On each of a pool cleaner's four axles a wheel turns on a fixed bushing, and this piece keeps the wheel from sliding off, under water and against a side load of up to 55 N. Measured outward from the axle's end face, the wheel's hub (34 mm outside, 28.3 mm bore) ends at 0 and the bushing (28 mm outside, 22.3 mm bore) at 0.5 mm; the bushing's end has two opposite slots, 5 mm wide and 2.2 mm deep, and the axle has a central hole for a 4.2 mm thread-forming screw. A wheel cover leaves at least 4.5 mm beyond the bushing for the piece's rim, and 120,000 are needed a year.

The wheel rubs on this piece, and that rubbing could undo its screw. So the disc is keyed: two lugs, 4.6 mm wide and 2 mm deep, drop into the bushing's slots and stop it from turning.

A 34 mm disc covers the whole end of the hub. It rests on the bushing, 0.5 mm beyond the hub, so tightening the screw can't clamp the wheel. A 9 mm pad, 0.5 mm high, fills the gap to the axle's end, so the screw doesn't bend the disc.

With 55 N on the hub, 11.6 mm outside the edge of the screw's head, the 2.8 mm disc sees about 19 MPa. Glass-filled PBT carries that easily and hardly swells in water. It is injection moulded, with the parting at the inner face and a plain 4.6 mm hole for the screw.

CAD program (CadQuery, mm):

```python
"""Wheel disc. Its inner face lies on z = 0, the bushing's end, 0.5 mm beyond the axle's end face; z points outward."""

import math
import cadquery as cq

DRAFT = 1  # degrees, on the lugs
CLEAR = {2.9: 3.2, 3: 3.4, 3.5: 3.9, 4: 4.4, 4.2: 4.6}
HUB_D = 34


def lean(height, draft=DRAFT):
    return abs(height) * math.tan(math.radians(draft))


disc = cq.Workplane("XY").circle(HUB_D / 2 + lean(2.8, 2)).extrude(2.8, taper=2)
boss = cq.Workplane("XY").circle(9 / 2).extrude(-0.5)
lugs = (
    cq.Workplane("XY")
    .pushPoints([(side * (11.4 + 13.8) / 2, 0) for side in (-1, 1)])
    .rect(13.8 - 11.4, 2 * 2.3)
    .extrude(-2, taper=DRAFT)
)
bore = cq.Workplane("XY", origin=(0, 0, -1)).circle(CLEAR[4.2] / 2).extrude(4)

result = disc.union(boss).union(lugs).cut(bore)
```
